- In a floor robot, this piece keeps two wheel modules and the roller deck in the chassis, also while the belly cover is off.
- Datum: floor under the middle of the wheel axle; front is negative y.
- Wheel modules: trunnions Ø32, axis y −59, z 34, to be held at x ±123.5. They turn 26°. Each also has an outer stub, Ø8 at x ±147, which chassis and belly cover hold between them.
- Roller deck: trunnions Ø5, axis y −47, z 23, held at x ±50. They turn a few degrees.
- The chassis holds the upper halves of all four.
- Chassis posts: ends at z 19, (±62, −52.5), for 2.9 mm thread-forming screws from below.
- Belly cover: inner face at z 12, directly beneath. From it rise, up to z 19, ribs at x ±72, ahead of y −55, and screw posts Ø9.6 at (±25, −52).
- Keep clear: battery, x ±68, ahead of y −58; tyres, x 107–125, behind y −40; deck, behind y −34, and its two arms, x ±45.5 to ±48.7, which pass over the bar to the trunnions: underside at z 16 at y −38, rising to z 19 at y −51.
- Load with the cover off: 2.5 N per wheel module, 3.5 N for the deck.
- 300,000 a year.

One piece for all four trunnions means two screws instead of a cap at each. I mould it in ABS, as the loads are small.

The bar is a 2 mm plate from z 12 to 14, so it lies on the belly cover, which backs it in use. Wings reach out under the trunnions. There, upright ribs 2 mm wide end in hollows of 32.2 and 5.2 mm, 0.2 mm more than the trunnions.

With the cover off, the weakest place is the narrow strip between screw and wheel wing, 8.5 mm wide. A rib along it, standing 2.5 mm above the plate, gives a section modulus of about 6.4 mm³. One module bends it with 2.5 N × 54.5 mm = 136 N mm, or 21 MPa. ABS carries that at rest, but the open robot should not be dropped.

The screw heads sink into two bosses that rise to the chassis posts, clear of the cover.

The model, in build123d:

```python
"""Pivot bar. Holds both wheel modules and the roller deck in the chassis, also while the bottom cover is off."""

from build123d import *

WALL = 2
DRAFT = 0.6
PLAY = 0.2
CLEAR = 3.2
FLOOR = 19
BELLY = 10
BAR_POSTS = [(62, -52.5), (-62, -52.5)]
PINION = 12
STAGES = [(0.5, 44), (0.7, 48), (0.8, 48)]  # gear stages in a wheel module: tooth module, teeth of the large gear; they add up to ARM, from trunnion to wheel axle
FIRST_X, SECOND_X, ARM = [sum(m * (PINION + z) / 2 for m, z in STAGES[:k]) for k in (1, 2, 3)]
SLEEVE_D = 32
WHEEL_D = 68
AXLE_Z = WHEEL_D / 2
DECK_PIVOT = (-47, 23)
DECK_SADDLE_X = 50
SIDE = Plane.YZ


def disc(d, at=(0, 0), bore=0):
    with BuildSketch() as s:
        with Locations(at):
            Circle(d / 2)
            if bore:
                Circle(bore / 2, mode=Mode.SUBTRACT)
    return s.face()


def discs(d, sites, bore=0):
    return [disc(d, at, bore) for at in sites]


def rect(x0, x1, y0, y1, r=0, grow=0):
    w, h = abs(x1 - x0) + 2 * grow, abs(y1 - y0) + 2 * grow
    with BuildSketch() as s:
        with Locations(((x0 + x1) / 2, (y0 + y1) / 2)):
            RectangleRounded(w, h, r + grow) if r and r + grow > 0 else Rectangle(w, h)
    return s.face()


def prism(outline, a, b, draft=0.0, on=Plane.XY):
    """The outline at level a, drawn to level b; draft narrows it on the way."""
    face = outline.face()
    body = extrude(Pos(0, 0, a) * face, abs(b - a), dir=(0, 0, b - a), mode=Mode.PRIVATE).solid()
    if draft:
        sides = [f for f in body.faces() if abs(f.normal_at().Z) < 0.5]
        body = body.draft(sides, Plane((0, 0, a), z_dir=(0, 0, b - a)), draft)
    return on.location * body


def raised(outlines, a, b, draft=0.0, on=Plane.XY, mode=Mode.ADD):
    outlines = outlines if isinstance(outlines, list) else [outlines]
    add([prism(f, a, b, draft, on) for o in outlines for f in o.faces()], mode=mode)


def pocket(outlines, a, b, draft=0.0, on=Plane.XY):
    raised(outlines, a, b, draft, on, Mode.SUBTRACT)


def bosses(sites, d, root, tip, on=Plane.XY):
    raised(discs(d, sites), tip, root, -DRAFT, on)


def ribs(outlines, root, tip, on=Plane.XY):
    raised(outlines, tip, root, -DRAFT, on)


def saddle(s, x, y, half, z, d):
    """The lower half of a trunnion's seat: a rib, drawn down to z 10 and later cut off within the bar's plate."""
    rib = prism(rect(s * (x - 1), s * (x + 1), y - half, y + half), z - 0.3 * d, BELLY, -DRAFT)
    return rib - prism(disc(d + PLAY, (y, z)), s * (x - 2), s * (x + 2), on=SIDE)


foot = BELLY + WALL
with BuildPart() as bar:
    wings = [rect(s * 78, s * 125, -ARM - 14.5, -ARM + 14.5) for s in (1, -1)] + [rect(s * 46, s * 69, -56, -44) for s in (1, -1)]
    raised(rect(-100, 100, -46.5, -38) + wings, foot, foot + WALL)
    ribs([rect(-99, 99, -46, -44.8)] + [rect(s * 80, s * 118, y - 0.6, y + 0.6) for s in (1, -1) for y in (-ARM + 10, -ARM - 10)], foot + 1, foot + 4.5)
    bosses(BAR_POSTS, 9.4, foot, FLOOR)
    pocket(discs(6.6, BAR_POSTS), foot, FLOOR - WALL, DRAFT)
    pocket(discs(CLEAR, BAR_POSTS), FLOOR - WALL, FLOOR)
    for s in (1, -1):
        seats = [saddle(s, 123.5, -ARM, 14, AXLE_Z, SLEEVE_D), saddle(s, DECK_SADDLE_X, DECK_PIVOT[0], 2.2, DECK_PIVOT[1], 5)]
        add([seat & prism(rect(-200, 200, -200, 0), foot + 1, AXLE_Z) for seat in seats])

result = bar.part
```
